Design the last compound gear of a hobby servo, the one that drives the output wheel. It runs free on a greased, fixed 1.2 mm steel pin. Heights are in mm from the face it rests on, the top of another gear on that pin.

1. Driven by an acetal pinion: 8 teeth, module 0.35, 3.82 over the tips, 6.45 away, from -0.3 to 2.5. The step is 3.5.
2. Drives an acetal wheel: 19 teeth, module 0.5, 10.7 over the tips, 7.0 away on the opposite side, from 2.7 to 6.2. The step is 2.375.
3. A fixed boss above, at 6.35, limits its lift.
4. Stall: 0.10 N m, with 20 N on the driven teeth and 46 N on the driving ones. It must survive short stalls in both directions.
5. About 230 rpm free.
6. 300,000 a year. Both mates are 20° involute gears and are given thick teeth, 0.70 on the acetal pinion and 0.91 on the acetal wheel, measured on their reference circles (module times teeth), so these have to be the thinner.

46 N on eight small teeth, thinned to suit their mates, is too much for acetal: I estimate root peaks near 90 MPa at stall, against a strength of about 65. Nylon with 30 % glass has about 105 MPa even when damp, and still moulds in one shot.

The steps give 28 teeth of module 0.35 and eight of module 0.5. The wheel is 2.4 mm wide and ends 0.3 below the output wheel. The pinion runs on to 6.2 mm, so it covers the output wheel's full 3.5 mm and leaves 0.15 of end play under the boss. Every root is one full round, since a sharp corner would raise the stress where the teeth are weakest.

Glass-filled nylon is weak where two flows meet. The mould therefore feeds through a diaphragm across the bore's mouth, and no weld line crosses a tooth. The diaphragm is drilled out, and the bore reamed to 1.22 mm.

CAD program (build123d, mm):

```python
"""Third gear."""

from math import acos, cos, hypot, pi, radians, sin, sqrt, tan
from typing import NamedTuple
from build123d import *

FIT = 0.05  # play a side where one piece locates another
LEAD_IN = 0.3


class Teeth(NamedTuple):
    count: int
    module: float
    shift: float  # modules, with the backlash taken off
    tip_d: float
    root_d: float


def involute(angle):
    return tan(angle) - angle


def stage(module, counts, centres, pinion_shift, tip_ds, backlash):
    """A pinion and its wheel. The wheel's shift fills the centres but for the backlash, and each root clears the other's tips."""
    alpha = radians(PRESSURE_ANGLE)
    working = acos(module * sum(counts) / 2 * cos(alpha) / centres)
    shifts = (sum(counts) * (involute(working) - involute(alpha)) - backlash / module) / (2 * tan(alpha))
    return [Teeth(count, module, shift, tip_d, 2 * (centres - TIP_CLEARANCE) - other_d)
            for count, shift, tip_d, other_d in zip(counts, (pinion_shift, shifts - pinion_shift), tip_ds, tip_ds[::-1])]


PRESSURE_ANGLE = 20
TIP_CLEARANCE = 0.11
OUTPUT_CENTRES = 7.0
PIN_CENTRES = 6.45
FIRST_PINION, SECOND_WHEEL = SECOND_PINION, THIRD_WHEEL = stage(0.35, (8, 28), PIN_CENTRES, 0.6, (3.82, 10.5), backlash=0.04)
THIRD_PINION, OUTPUT_WHEEL = stage(0.5, (8, 19), OUTPUT_CENTRES, 0.1, (5.22, 10.7), backlash=0.04)
WELL_Z = -0.9
END_PLAY, GEAR_GAP, RUNNING_GAP = 0.15, 0.3, 0.2
FIRST_W = 0.9
SECOND_WEB = 0.9
THIRD_W = 2.4
OUTPUT_W = 3.5
FIRST_HUB_D = 5.4
CUP_R = 3.4
BRIDGE_T = 0.7
POST_D, POST_GAP = 3.4, 0.15  # posts that reach up into two other gears of the train, not into this one
GATES = 3
GATE_WELL_D, GATE_WELL_DEPTH = 0.8, 0.4  # for other gears of the train; this one is fed through a diaphragm and has no gate wells
FIRST_Z = WELL_Z + RUNNING_GAP
BRIDGE_Z = FIRST_Z + FIRST_W + 2 * FIT
SECOND_TOP = BRIDGE_Z + BRIDGE_T + POST_GAP + SECOND_WEB
THIRD_Z = SECOND_TOP + GEAR_GAP
OUTPUT_Z = THIRD_Z + THIRD_W + GEAR_GAP
COLLAR_Z = OUTPUT_Z + OUTPUT_W + END_PLAY
GEAR_BORE = 1.22
ON_BASE = (Align.CENTER, Align.CENTER, Align.MIN)


def polar(radius, angle):
    return radius * cos(angle), radius * sin(angle)


def root_round_end(root_r, base_r, half_gap):
    """The radius at which a gap's round root runs into its flanks without a corner. They are radial inside the base circle."""
    centre_r = root_r / (1 - sin(half_gap))
    if centre_r * cos(half_gap) <= base_r:
        return centre_r * cos(half_gap)
    for _ in range(20):
        centre_r = root_r + base_r * (half_gap + involute(acos(base_r / centre_r)))
    return hypot(base_r, sqrt(centre_r ** 2 - base_r ** 2) - (centre_r - root_r))


def gear_outline(teeth, tooth_at=None, gap_at=None):
    """An involute spur gear with fully rounded roots, and a tooth, or else a gap, in the direction given."""
    count, module, shift, tip_d, root_d = teeth
    alpha = radians(PRESSURE_ANGLE)
    base_r = module * count / 2 * cos(alpha)
    tip_r, root_r = tip_d / 2, root_d / 2
    half_tooth = (pi / 2 + 2 * shift * tan(alpha)) / count + involute(alpha)
    round_r = root_round_end(root_r, base_r, pi / count - half_tooth)
    start_r = max(base_r, round_r)
    radii = [start_r + (tip_r - start_r) * (k / 4) ** 1.5 for k in range(5)]
    flank = [(r, half_tooth - involute(acos(base_r / r))) for r in radii]
    foot = [(round_r, flank[0][1])] if start_r - round_r > module / 20 else []
    step = 2 * pi / count
    first = radians(tooth_at) if gap_at is None else radians(gap_at) + step / 2
    rising = [polar(r, first - a) for r, a in foot + flank]
    falling = [polar(r, first + a) for r, a in foot + flank]
    foot_r, foot_angle = (foot + flank)[0]
    with BuildLine() as tooth:
        for side in (rising, falling):
            if foot:
                Line(side[0], side[1])
            Spline(side[len(foot):])
        ThreePointArc(rising[-1], polar(tip_r, first), falling[-1])
        ThreePointArc(falling[0], polar(root_r, first + step / 2), polar(foot_r, first + step - foot_angle))
    return Face(Wire([edge.rotate(Axis.Z, 360 * k / count) for k in range(count) for edge in tooth.edges()]))


wheel = THIRD_WHEEL
pinion = THIRD_PINION
wheel_w = THIRD_W
height = COLLAR_Z - END_PLAY - THIRD_Z
driver_at = 0
follower_at = 180
recess = 0.0
hub_h = 0.0
cup = 0.0
boss_h = 0.0
gate_r = 0.0

with BuildPart() as gear:
    extrude(gear_outline(wheel, tooth_at=driver_at), wheel_w, dir=(0, 0, 1))
    extrude(gear_outline(pinion, gap_at=follower_at), height - boss_h, dir=(0, 0, 1))
    if boss_h:
        Cylinder((pinion.root_d - FIT) / 2, height, align=ON_BASE)
    if hub_h:
        Cylinder(FIRST_HUB_D / 2, hub_h, align=ON_BASE)
    if cup:
        Cylinder(CUP_R, cup, align=ON_BASE, mode=Mode.SUBTRACT)
    if recess:
        Cylinder(POST_D / 2 + POST_GAP, recess, align=ON_BASE, mode=Mode.SUBTRACT)
    with Locations(Plane((0, 0, recess), z_dir=(0, 0, -1))):
        CounterSinkHole(GEAR_BORE / 2, GEAR_BORE / 2 + LEAD_IN / 2, height, 90)
    if gate_r:
        with PolarLocations(gate_r, GATES):
            Cylinder(GATE_WELL_D / 2, GATE_WELL_DEPTH, align=ON_BASE, mode=Mode.SUBTRACT)

result = gear.part
```
